A wafer elevator's ball nut moves its lift shaft through an arm fixed to a guided carriage. Datum: the shaft's axis and upper end face; x, y, z in mm, with the carriage at the top of its 100 stroke.

- Shaft: a head 49.92 across, to be centred and squared; M6 thread in its end; slot for a 4 mm dowel at y 17. A 50 mm bellows follows below.
- Nut at (-46, -48): body 20 across, pointing down; flange 37 x 24 x 5, underside at z 0; four 4.5 holes for M4 on a 29 circle, 30° either side of x. It must find its own line.
- Carriage plate: lower end at z 8, x 30 to 65, y -34 to -17.5; M5 threads at x 39 and 53, y -25.75. The arm must shift 0.35 each way on it.
- Bumpers at (-10, -59), faces at z 12 and -114, must touch 2 beyond each end of the stroke.
- A fixed bracket lies above z 12.5. Its 18 mm hole on the shaft's axis takes the head and washer of the shaft's screw.
- Guide: rib and rail, within x 36.5 to 55.5, reach y -40 all along the stroke. The lower block's grease nipple, at (46, -37), points down to z 6 and must be reached from below.
- Sensor flag on the arm's side at x 62: two M3 at y -16, z -8 and 0.
- Thrust: 260 N, or 700 N in a jam.
- 200 a year.

The bumpers set the thickness: they stand 126 mm apart and the arm travels 104 mm between them, which leaves 22 mm. I mill it from 6061-T6, light enough to ride on the carriage, and anodise it with seats and threads masked.

Nut and shaft head bear on the same level from opposite sides. The nut's seat is sunk 10 mm, so a 5 mm flange with 0.5 mm washers and 3 mm screw heads stays 1.5 mm below the top and clears the bracket. The ball screw stays put while the arm is set, so the nut has to leave the arm its 0.35 mm. A 20.5 mm bore would stop it 0.10 mm short, and so would M4 screws in the nut's 4.5 mm holes. The bore is therefore 21 mm, which leaves 0.5 mm all round: 0.35 mm to set the arm and 0.15 mm for the nut to line itself up. The nut's four screws are M3, with 0.75 mm all round, and washers under their heads bridge the wide holes. In a jam each screw takes 700/4 = 175 N, or 35 MPa.

The head enters a 50 mm bore 2.5 mm deep, under a 10 mm web. Below it a 56 mm pocket clears the bellows by 3 mm. A dowel in the web stops the shaft turning as its screw is tightened.

The carriage plate stands in a flat rebate with oversize screw holes, for the 0.35 mm of setting.

Beside the nut the arm is 12 mm thick. If only the 34 mm wide strip there carried a jam, it would see 700 × 21/(34 × 12²/6) = 18 MPa.

The part in FreeCAD (millimetres):

```python
"""Carriage arm. Its underside is at z 0; the shaft's axis is at x 0, y 90, and the shaft's upper end face at z 12."""

import math
import FreeCAD as App
import Part
from FreeCAD import Vector

PITCH = {2.5: 0.45, 3: 0.5, 4: 0.7, 5: 0.8, 6: 1}
TAP_DRILL = {2.5: 2.05, 3: 2.5, 4: 3.3, 5: 4.2, 6: 5}
CLEAR = {2: 2.4, 2.5: 2.7, 3: 3.4, 4: 4.5, 5: 5.5, 6: 6.6}
COUNTERBORE = {5: (9.2, 5.2)}  # diameter, depth
LONG_M3 = (3, 8)
DOWEL_PRESS = (3.98, 5.5)
EDGE_BREAK = 0.4
LEAD_IN = 0.6
CORNER_R = 3
INSIDE_R = 6.5
LIFT_Y = 90  # the lift's axis
MAIN_T = 10
RIB_X = 46
RIB_D = 32
RIB_SHOULDER = 2
RAIL_Y = MAIN_T + RIB_D - RIB_SHOULDER
BLOCK_W = 32
BLOCK_TOP = 16
NIPPLE_Y = 13
BRACKET_Z = 275
OVERRUN = 2
BUMPER_CRUSH = 0.5
ARM_T, ARM_FRONT, ARM_LEFT, ARM_SIDE, ARM_HEEL, ARM_BACK, ARM_NOSE_W = 22, 24, -66, 30, 82, 123, 34
ARM_TOP = BRACKET_Z - BUMPER_CRUSH - OVERRUN
ARM_Z = ARM_TOP - ARM_T
NUT_STEP, NUT_STEP_CORNER, NUT_STEP_SIZE, NUT_BORE = 10, (-25, 58), (49, 42), 21
ARM_WEB, ARM_POCKET_D, ARM_POCKET_H, NOZZLE_NOTCH_D = 10, 56, 9.5, 12
CARRIAGE_T = 16.5
CARRIAGE_REBATE = 2
REBATE_R = 4.5
CARRIAGE_SCREW_SPAN = 14
ARM_FLOAT, ARM_HOLE = 0.35, 5.8  # the arm shifts so far each way on the carriage plate, to set the shaft's place
CARRIAGE_Y, CARRIAGE_Z = RAIL_Y + BLOCK_TOP, ARM_TOP - CARRIAGE_REBATE
CARRIAGE_RIGHT = RIB_X + BLOCK_W / 2
SCREW_X = -46
SCREW_Y = 42
NUT_FLATS = 24
NUT_CIRCLE = 29
BELLOWS_OD = 50
HEAD_KEY_Y = 17
HEAD_TOP = ARM_TOP - ARM_WEB
FLAG_H = 16
FLAG_SCREW_Y = 74
FLAG_SCREW_SPAN = 8
FLAG_Z = ARM_Z + FLAG_H / 2
UP = Vector(0, 0, 1)
DOWN = Vector(0, 0, -1)
LEFT = Vector(-1, 0, 0)


def ring_of(circle, count, z=0, start=0, about=(0, 0)):
    """Points on a bolt circle."""
    turns = [math.radians(start + 360 * k / count) for k in range(count)]
    return [Vector(about[0] + circle / 2 * math.cos(t), about[1] + circle / 2 * math.sin(t), z) for t in turns]


def shifted(spots, way, by=1):
    return [spot + way * by for spot in spots]


def local(spots, origin):
    """Points of the product, as seen from a piece's origin."""
    return shifted(spots, origin, -1)


def drill(spots, way, d, depth):
    return [Part.makeCylinder(d / 2, depth, spot, way) for spot in spots]


def tap(spots, way, d, depth):
    """Blind threads, drilled three pitches deeper."""
    return drill(spots, way, d, depth) + drill(spots, way, TAP_DRILL[d], depth + 3 * PITCH[d])


def bore(spot, way, d, depth):
    """A seat with a lead-in at its mouth."""
    return drill([spot], way, d, depth) + [Part.makeCone(d / 2 + LEAD_IN, d / 2, LEAD_IN, spot, way)]


def upright(piece):
    """The straight edges along z."""
    return [e for e in piece.Edges if abs(e.tangentAt(e.FirstParameter).z) > 0.99]


def break_edges(piece, height):
    """Chamfers the outlines of the bottom and the top face."""
    outlines = [e for e in piece.Edges if min(abs(e.CenterOfMass.z), abs(e.CenterOfMass.z - height)) < 0.01]
    return piece.makeChamfer(EDGE_BREAK, outlines)


LIFT = (0, LIFT_Y)
SCREW = (SCREW_X, SCREW_Y)
ARM_AT = Vector(0, 0, ARM_Z)
NUT_AT = Vector(*SCREW, ARM_TOP - NUT_STEP)
FLAG_AT = Vector(CARRIAGE_RIGHT, FLAG_SCREW_Y, FLAG_Z)
CARRIAGE_SCREWS = [Vector(RIB_X + a * CARRIAGE_SCREW_SPAN / 2, CARRIAGE_Y + CARRIAGE_T / 2, CARRIAGE_Z) for a in (-1, 1)]
HEAD_KEY, NOZZLE_NOTCH = [Vector(0, LIFT_Y + HEAD_KEY_Y, HEAD_TOP)], [Vector(RIB_X, RAIL_Y + NIPPLE_Y, ARM_TOP)]
NUT_SCREWS = [spot for start in (-30, 30) for spot in ring_of(NUT_CIRCLE, 2, NUT_AT.z, start, SCREW)]
FLAG_SCREWS = [FLAG_AT + Vector(0, 0, a * FLAG_SCREW_SPAN / 2) for a in (-1, 1)]


def arm_blank():
    nose, hollow = ARM_NOSE_W / 2, (ARM_SIDE, CARRIAGE_Y)
    plan = [(CARRIAGE_RIGHT, CARRIAGE_Y), (CARRIAGE_RIGHT, ARM_HEEL), (nose, ARM_BACK), (-nose, ARM_BACK),
            (ARM_LEFT, SCREW_Y + NUT_FLATS / 2), (ARM_LEFT, ARM_FRONT), (ARM_SIDE, ARM_FRONT), hollow]
    outline = Part.makePolygon([Vector(x, y, 0) for x, y in plan + plan[:1]])
    blank = Part.Face(outline).extrude(Vector(0, 0, ARM_T))

    def in_hollow(edge):
        return math.hypot(edge.CenterOfMass.x - hollow[0], edge.CenterOfMass.y - hollow[1]) < 0.01

    blank = blank.makeFillet(CORNER_R, [e for e in upright(blank) if not in_hollow(e)])
    return blank.makeFillet(INSIDE_R, [e for e in upright(blank) if in_hollow(e)])


def nut_seat():
    length, width = NUT_STEP_SIZE
    corner = Vector(NUT_STEP_CORNER[0] - length, NUT_STEP_CORNER[1] - width, ARM_T - NUT_STEP)
    seat = Part.makeBox(length, width, NUT_STEP, corner)
    return seat.makeFillet(INSIDE_R, upright(seat))


def arm_rebate():
    """Its floor squares the carriage plate, and its wall leaves room to set the arm."""
    length, width = BLOCK_W + 2 * REBATE_R + 1, CARRIAGE_T + REBATE_R + 1
    corner = Vector(RIB_X - length / 2, CARRIAGE_Y + CARRIAGE_T + ARM_FLOAT - width, ARM_T - CARRIAGE_REBATE)
    rebate = Part.makeBox(length, width, CARRIAGE_REBATE, corner)
    return rebate.makeFillet(REBATE_R, upright(rebate))


arm = break_edges(arm_blank(), ARM_T)
cuts = [nut_seat(), arm_rebate()]
cuts += drill([Vector(*SCREW, 0)], UP, NUT_BORE, ARM_T)  # the nut finds its own line before it is tightened
cuts += drill(local(NUT_SCREWS, ARM_AT), DOWN, 3, ARM_T)  # M3 through: loose in the nut's 4.5 holes, so that the arm can be set
cuts += drill(local(CARRIAGE_SCREWS, ARM_AT), DOWN, ARM_HOLE, ARM_T)
cuts += drill(local(shifted(CARRIAGE_SCREWS, DOWN, ARM_T - CARRIAGE_REBATE), ARM_AT), UP, *COUNTERBORE[5])
cuts += tap(local(FLAG_SCREWS, ARM_AT), LEFT, *LONG_M3)
cuts += drill(local(NOZZLE_NOTCH, ARM_AT), DOWN, NOZZLE_NOTCH_D, ARM_T)  # the grease gun reaches the lower block
cuts += bore(Vector(*LIFT, 0), UP, ARM_POCKET_D, ARM_POCKET_H)  # clears the bellows
cuts += bore(Vector(*LIFT, ARM_POCKET_H), UP, BELLOWS_OD, ARM_T - ARM_WEB - ARM_POCKET_H)  # centres and squares the shaft's head
cuts += drill([Vector(*LIFT, 0)], UP, CLEAR[6], ARM_T)
cuts += drill(local(HEAD_KEY, ARM_AT), UP, DOWEL_PRESS[0], ARM_WEB)
for tool in cuts:
    arm = arm.cut(tool)

result = arm
Part.show(result)
```
